We need the link that feeds a bomb disposal robot's track motor controller from its main contactor. Ten a year.

Both units have an upright M6 stud. Starting from the controller's stud, the contactor's is 81 mm away and its seat is 20 mm higher. The controller's case ends 14 mm from its stud on that side, and the contactor's case begins at 68 mm. The distance between the studs may be a millimetre out.

The link carries 78 A without end. It also holds a rectifier diode, which returns 29 A for seconds while braking. The diode has a 17 mm hexagon and an M6 stud 12 mm long, which must hang free and take a nut. Bare live metal is a danger to the mechanic.

A cable would need two lugs and still leave the diode without a seat. A copper bar does both jobs. It is 18 mm wide and 3 mm thick, cut by laser and bent twice at 45° to climb the 20 mm.

At a hole, (18 - 6.6) × 3 = 34 mm² is left, so 78 A makes 2.3 A/mm², which copper carries without much heat.

The controller's end has a slot 9 mm long, which lets the bar shift 1.5 mm either way. The contactor's end has a plain 6.6 mm hole.

The diode's hole is 55 mm from the first stud. There the bar is flat again after the bend, and the diode's stud hangs in the space between the two cases, with its nut about 7 mm clear of the contactor. The bar is insulated all over except on its contact faces.

CAD program (CadQuery, mm):

```python
"""Traction bar. It climbs from the controller's stud to the contactor's, and carries the diode that returns braking current to the battery."""

import math

import cadquery as cq

CLEAR = {3: 3.4, 4: 4.5, 5: 5.5, 6: 6.6, 8: 9, 10: 11}  # ISO 273 clearance holes
SHEET_T = 3
TRAY_Z = 342
TRAY_T = 8
TRAY_TOP = TRAY_Z + TRAY_T
POWER_UNITS = {  # place on the tray, size, screws, studs
    "Traction controller": ((-455, -85), (120, 166, 26), [(x, y) for x in (-20, 20) for y in (-76, 76)], [(45, 0), (-47, -65), (-47, -35), (-47, 0), (-47, 30), (-47, 69), (45, 35)]),
    "Main fuse": ((-470, 154), (76, 36, 20), [(-9, 0), (9, 0)], [(27, 0), (-27, 0)]),
    "Contactor": ((-502, 85), (76, 66, 46), [(-30, 0), (30, 0)], [(0, 20), (0, -20)]),
    "Fuse box": ((-425, 85), (56, 66, 36), [(-18, 0), (18, 0)], [(-14, 20), (-14, -20), (17, 20), (17, -20)]),
}
BAR_STUDS = {"Traction controller": 5, "Contactor": 1}  # a copper bar joins them
BAR_W = 18
BAR_FOOT = 18
BAR_SLOT = 9
BAR_DIODE = 55
BEND_R = 4


def plus(a, b):
    return a[0] + b[0], a[1] + b[1]


def bar_stud(name):
    centre, size, _, terminals = POWER_UNITS[name]
    return cq.Vector(*plus(centre, terminals[BAR_STUDS[name]]), TRAY_TOP + size[2])


_, reach, rise = (bar_stud("Contactor") - bar_stud("Traction controller")).toTuple()

# The section of the bent bar: the lower face, then the upper face back
shift = SHEET_T * math.tan(math.radians(45 / 2))
lower = [(-BAR_W / 2, 0), (BAR_FOOT, 0), (BAR_FOOT + rise, rise), (reach + BAR_W / 2, rise)]
upper = [(-BAR_W / 2, SHEET_T), (BAR_FOOT - shift, SHEET_T), (BAR_FOOT + rise - shift, rise + SHEET_T), (reach + BAR_W / 2, rise + SHEET_T)]
bar = (
    cq.Workplane("YZ", origin=(-BAR_W / 2, 0, 0))
    .polyline(lower + upper[::-1])
    .close()
    .extrude(BAR_W)
)

# Bends
for (y, z), radius in [
    (upper[1], BEND_R),
    (lower[1], BEND_R + SHEET_T),
    (lower[2], BEND_R),
    (upper[2], BEND_R + SHEET_T),
]:
    bar = bar.edges("|X").edges(cq.selectors.NearestToPointSelector((0, y, z))).fillet(radius)

# Slot for the controller's stud, holes for the diode and the contactor's stud
bar = bar.cut(cq.Workplane("XY").slot2D(BAR_SLOT, CLEAR[6], 90).extrude(SHEET_T))
bar = bar.cut(
    cq.Workplane("XY", origin=(0, 0, rise))
    .pushPoints([(0, BAR_DIODE), (0, reach)])
    .circle(CLEAR[6] / 2)
    .extrude(SHEET_T)
)

result = bar
```
